One of a desktop robot's three swinging arms, moved by hand indoors. From the hip axis, arm level: x outward, z up.

- Hip: 3 mm pin. The arm straddles a 14 mm lug and two rings, 11.9 × 1 mm. A spring squeezes its outer faces, 27 mm apart, with 93 N.
- Elbow: holds two 6.35 mm balls at x 150, z −3.2, 27 mm apart. A strut's 3.6 mm prong swings up to 11.4 mm inboard.
- Swing: 15° to 80° below level, under a ceiling 6.6 mm up.
- Stops: at 15°, pads 5 mm off centre, 3.6 mm up, 18 to 24 mm out. At 80°, a 14 mm wide beak, x 13.5 to 23, top at z 1.5, 9 mm deep, its two tip corners chamfered 2 mm or more.
- Load: 36 N at the elbow.
- Later: a vertical 1.6 mm wire mid-plane, 6 to 17 mm out, lever over 9 mm.
- Three a year.

The arm bends, so its layers should run along it: solid ABS, printed on its flat back, with the hip bores reamed in line afterwards.

A blade 27 × 3.6 mm carries two crossed ribs that fall from 7.4 to 2 mm toward the elbow, as the moment does. Where they cross, 36 N × 82 mm gives about 22 MPa.

At the hip, two 5.5 mm cheeks stand 16 mm apart. Their 6 mm noses nearly cover the rings and clear the ceiling by 0.6 mm. A bridge from x 17 joins the cheeks. It meets the beak at 80° and, with two toes, the pads at 15°. The throat runs to x 24.

The head widens to 50 mm for the jaws, which grip each ball 0.05 mm a side. Behind each ball an 11 mm opening lets the prong through.

The wire's eye, at x 13.4 and z 7.4, keeps a lever of 9.6 to 15.3 mm.

The model, in CadQuery:

```python
"""Upper arm. The origin is the middle of the hip axis; the ribs are on the outer face, +z."""

import cadquery as cq
from math import acos, atan2, cos, hypot, radians, sin, sqrt, tan

hip_drop = 11  # under the top plate
hip_limits = (15, 80)
arm_length = 150
pair_spacing = 27
bracket_t = 4.4
lug_w = 14
bridge_from, throat_x = 17, 24  # along the arm; the beak swings through the throat
bridge_under = 1.5
bridge_corner_r, throat_corner_r = 2, 4
toe_to, toe_w, toe_spacing = 21.5, 2.8, 10
pad_h = 3
hip_bore_d, hip_mouth_d = 3.03, 5  # reamed, and countersunk for the pin's bend
lead_in = 0.4
ring_t = 1
ball_d = 6.35
jaw_gap = 5.1
jaw_reach = 2  # past the ball's centre
jaw_corner_r = 1
jaw_flare = 25  # degrees at which the jaws fall away from the ball, so that a strut can lean
jaw_grip, jaw_catch = 0.05, 0.15  # a side
keyhole_d, keyhole_back = 11, 6.3
lip_land, lip_lead = 0.3, 20  # a socket's lip, and the degrees at which its mouth opens
blade_w, blade_t = 27, 3.6
head_w, head_from, head_full = 50, 121, 135
root_r = 5  # from the hip axis to the blade's back
nose_r = 6  # also the height of cheeks and bridge over the hip axis
root_length = 38  # where the root runs out into the blade
rib_w, rib_from, rib_to = 4, 4, 132
rib_h_elbow = 2  # at the throat they are as high as the root
rib_blend_r = 125  # keeps the ribs' full width where they cross
batten_x, batten_w, batten_h = (58, 110), 1.2, 0.4  # two fine ridges across the blade
eye_x, eye_z, eye_r, eye_t, eye_hole_d = 13.4, 7.4, 2.5, 3, 1.6
eye_aside = 1.2  # from the leg's plane to the eye's near face
headroom = hip_drop - bracket_t  # from the hip axis to the bracket
ball_z = blade_t / 2 - root_r  # of the elbow balls, from the hip axis
fork_gap = lug_w + 2 * ring_t  # as drawn shut
sides = (1, -1)
elbow_balls = [(arm_length, side * pair_spacing / 2, ball_z) for side in sides]


def both_sides(half):
    """The corners of an outline that is symmetric about the x axis."""
    return [(x, -y) for x, y in half] + half[::-1]


def socket(grip, catch):
    """Two spherical cups that face each other along y, each drawn in by the grip.
    The ball comes in from +x, through a funnel and over a lip that stands in by the catch."""
    lip_r = ball_d / 2 - catch
    lip_end = sqrt((ball_d / 2) ** 2 - lip_r**2) + lip_land
    seat = (
        cq.Workplane("XY")
        .moveTo(-ball_d / 2, 0)
        .threePointArc((0, ball_d / 2), (lip_end - lip_land, lip_r))
        .lineTo(lip_end, lip_r)
        .lineTo(lip_end + lip_r, lip_r * (1 + tan(radians(lip_lead))))
        .lineTo(lip_end + lip_r, 0)
        .close()
        .revolve(360, (0, 0), (1, 0))
    )
    half_space = cq.Workplane("XY").box(4 * ball_d, 2 * ball_d, 4 * ball_d, centered=(True, False, True))
    return seat.translate((0, -grip, 0)).intersect(half_space).mirror("XZ", union=True)


def keyhole():
    """The room for a ball and a strut's prong. It opens toward +x."""
    flare_from = sqrt(ball_d**2 - jaw_gap**2) / 2
    flare_to = keyhole_back - 1
    flare_y = jaw_gap / 2 + (flare_to - flare_from) * tan(radians(jaw_flare))
    room = (
        cq.Workplane("XY")
        .polyline(both_sides([(0, jaw_gap / 2), (flare_from, jaw_gap / 2), (flare_to, flare_y)]))
        .close()
        .revolve(360, (0, 0), (0, 1))
    )
    back = cq.Workplane("XY", origin=(-keyhole_back, 0, -keyhole_d / 2)).circle(keyhole_d / 2).extrude(keyhole_d)
    return room.union(back).union(socket(jaw_grip, jaw_catch))


def root_outline():
    """An arm's root seen along the hip axis. Its round nose nearly covers the friction ring, and leaves the printer's bed at 45 degrees."""
    back_z = -root_r
    chin = -nose_r * sqrt(0.5)
    return (
        cq.Workplane("XZ", origin=(0, blade_w / 2, 0))
        .moveTo(0, nose_r)
        .threePointArc((-nose_r, 0), (chin, chin))
        .lineTo(2 * chin - back_z, back_z)
        .lineTo(root_length, back_z)
        .lineTo(root_length, back_z + blade_t)
        .lineTo(throat_x, nose_r)
        .close()
    )


back_z, face_z = -root_r, blade_t - root_r
tip_x = arm_length + jaw_reach
rib_h, highest = nose_r - face_z, radians(hip_limits[0])
half = [(throat_x, blade_w / 2), (head_from, blade_w / 2), (head_full, head_w / 2), (tip_x, head_w / 2)]
toe_top = [(x, (headroom - pad_h + x * sin(highest)) / cos(highest)) for x in (toe_to, bridge_from)]

arm = root_outline().extrude(blade_w)

# The fork: two cheeks, a bridge between them, and under that the throat for the lug's beak
for depth, ceiling, corner_r in ((bridge_from, nose_r, bridge_corner_r), (throat_x, bridge_under, throat_corner_r)):
    arm = arm.cut(
        cq.Workplane("XY", origin=(0, 0, back_z))
        .rect(2 * depth, fork_gap)
        .extrude(ceiling - back_z)
        .edges("|Z")
        .fillet(corner_r)
    )
noses = cq.selectors.BoxSelector(
    (-nose_r, -fork_gap / 2 - lead_in, -nose_r), (0, fork_gap / 2 + lead_in, nose_r)
)
arm = arm.edges(noses).chamfer(lead_in)
for side in sides:
    cheek = cq.Plane(origin=(0, side * blade_w / 2, 0), xDir=(1, 0, 0), normal=(0, side, 0))
    arm = (
        arm.copyWorkplane(cq.Workplane(cheek))
        .pushPoints([(0, 0)])
        .cskHole(hip_bore_d, hip_mouth_d, 90, depth=blade_w / 2)
    )

blade = (
    cq.Workplane("XY", origin=(0, 0, back_z))
    .polyline(both_sides(half))
    .close()
    .extrude(blade_t)
    .edges("|Z and >X")
    .fillet(jaw_corner_r)
)
arm = arm.union(blade)

# Two crossed ribs, blended where they cross and falling toward the elbow
ribs = cq.Workplane("XY")
for side in sides:
    outer, inner = side * blade_w / 2, side * (blade_w / 2 - rib_w)
    ribs = ribs.union(
        cq.Workplane("XY", origin=(0, 0, face_z))
        .polyline([(rib_from, inner), (rib_to, -outer), (rib_to, -inner), (rib_from, outer)])
        .close()
        .extrude(rib_h)
    )
ribs = (
    ribs.edges("|Z")
    .filter(lambda edge: abs(edge.Center().x - (rib_from + rib_to) / 2) < 1)
    .fillet(rib_blend_r)
)
rib_profile = (
    cq.Workplane("XZ", origin=(0, blade_w, 0))
    .polyline([(throat_x, face_z), (rib_to, face_z), (rib_to, face_z + rib_h_elbow), (throat_x, nose_r)])
    .close()
    .extrude(2 * blade_w)
)
arm = arm.union(ribs.intersect(rib_profile))
for x in batten_x:
    arm = arm.union(
        cq.Workplane("XY", origin=(x, 0, face_z)).box(batten_w, blade_w, batten_h, centered=(True, True, False))
    )

# Toes for the upper stop
for side in sides:
    arm = arm.union(
        cq.Workplane("XZ", origin=(0, side * toe_spacing / 2 + toe_w / 2, 0))
        .polyline([(bridge_from, bridge_under), (throat_x, nose_r), *toe_top])
        .close()
        .extrude(toe_w)
    )

# Eye for the drive wire
eye_foot, eye_heel = (bridge_from, bridge_under), (bridge_from + lead_in, nose_r)


def eye_tangent(point, turn):
    """The angle on the eye's rim at which a line from the point touches it."""
    dx, dz = point[0] - eye_x, point[1] - eye_z
    return atan2(dz, dx) + turn * acos(eye_r / hypot(dx, dz))


def on_eye(angle):
    """A point on the eye's rim."""
    return (eye_x + eye_r * cos(angle), eye_z + eye_r * sin(angle))


rim_from = eye_tangent(eye_heel, 1)
rim_to = eye_tangent(eye_foot, -1) + radians(360)
eye = (
    cq.Workplane("XZ", origin=(0, eye_aside, 0))
    .moveTo(*eye_foot)
    .lineTo(*eye_heel)
    .lineTo(*on_eye(rim_from))
    .threePointArc(on_eye((rim_from + rim_to) / 2), on_eye(rim_to))
    .close()
    .moveTo(eye_x, eye_z)
    .circle(eye_hole_d / 2)
    .extrude(-eye_t)
)
arm = arm.union(eye)

for ball in elbow_balls:
    arm = arm.cut(keyhole().translate(ball))

result = arm
```
